- Makes a rescue buoy visible in a searchlight at night.
- One goes on the upper side of each of the craft's two legs, which are red polyethylene cylinders of 140 mm diameter.
- Free length on each leg, measured from the leg's aft joint: 0 to 360 mm, where the rise to a lamp's pad begins.
- The hull's mould can form a shallow recess to the strip's outline.
- Ropes, arms and wet clothing drag across it; an edge that lifts will soon peel.
- Sun, salt water and rinsing with a hose.
- 2,000 a year.

The danger here is peeling, so the outline has no corners: on the leg, seen from above, it is a slot shape, 277 mm long and 56 mm wide, with fully round ends. It fits within the free length and stays clear of both the joint and the lamp.

Self-adhesive reflective PET film, 0.5 mm thick, is cut flat on a steel-rule die and rolled to the leg. It bends in one direction only, because the leg is a plain cylinder there, so it lies without wrinkles. Its width covers about 47 degrees of the leg's round, which faces it upward and a little to both sides.

The film lies between radii of 69.5 and 70 mm. In a recess 0.5 mm deep its face is flush with the hull, and a rope finds no edge to lift. Adhesive hardly grips bare polyethylene, so the recess is flame-treated first, and the film is pressed on soon after, before the treatment fades.

The part in CadQuery (millimetres):

```python
"""Reflective strip. The leg's axis is z, forward, and -y is up; z = 0 is the strip's middle, 215 mm forward of the leg's aft joint."""

import cadquery as cq

PONTOON_R = 70
STRIP = (277, 56)
FILM = 0.5

inner = PONTOON_R - FILM
outer = PONTOON_R + 0.5

film = (
    cq.Workplane("XY", origin=(0, 0, -STRIP[0]))
    .circle(outer - 0.5)
    .circle(inner)
    .extrude(2 * STRIP[0])
)

layer = cq.Workplane("XZ").slot2D(*STRIP, angle=90).extrude(outer).intersect(film)

result = layer
```
